When a pool robot is lifted out, water must run from its filter chamber through the floor, but under way nothing may be sucked in there, at up to 0.1 bar. This part does that for a row of three 14 mm holes, 25 mm apart, in the flat underside. Taking the middle hole as datum, three 3.2 mm pegs, 3 mm long, stand down from the floor 15 mm in front of the row, at x −30, 0 and 30; a 70 × 6 mm strip, 2 mm thick, is fixed on their ends and clamps whatever lies between it and the floor. Only the water's own weight, under 200 mm of head, is there to open it. It sees chlorine, salt and sand, and 120,000 are needed a year.

With so little head to open it, the flap has to be a soft sheet that bends by itself, and silicone stays soft in chlorinated water. The pegs are 3 mm long and the strip takes 2, which leaves 1 mm for the sheet.

A plain rectangle of 76 × 34 mm with 5 mm corners covers all three holes with 6 mm to spare at the ends and along the free edge. The strip clamps the front edge, and the sheet bends along the strip's rear side, 5 mm before the holes begin. Under 0.1 bar the sheet over a 14 mm hole sees about 1.31 × 0.01 × (7/1)² = 0.6 MPa, which silicone bears easily.

Three 3 mm holes fit tightly on the 3.2 mm pegs, so it stays put until the strip is on. A flat outline needs no mould: it is die-cut from sheet in one stroke.

The model, in CadQuery:

```python
"""Drain flap. Hangs under the floor: it lets water out of a lifted robot and none in."""

import cadquery as cq

DRAIN_Y = 20
DRAINS = (25, 50, 75)
DRAIN_PEG_Y = 5
DRAIN_PEGS = (20, 50, 80)
DRAIN_FLAP = (76, 34, 5, 0, -4)  # width, length, corner and middle
FLAP_T = 1
FLAP_HOLE = 3

DRAIN_HOLES = [(x - DRAINS[1], DRAIN_PEG_Y - DRAIN_Y) for x in DRAIN_PEGS]

width, length, corner, x, y = DRAIN_FLAP

flap = (
    cq.Workplane("XY")
    .box(width, length, FLAP_T, centered=(True, True, False))
    .edges("|Z")
    .fillet(corner)
    .translate((x, y, 0))
)
holes = cq.Workplane("XY").pushPoints(DRAIN_HOLES).circle(FLAP_HOLE / 2).extrude(FLAP_T)

result = flap.cut(holes)
```
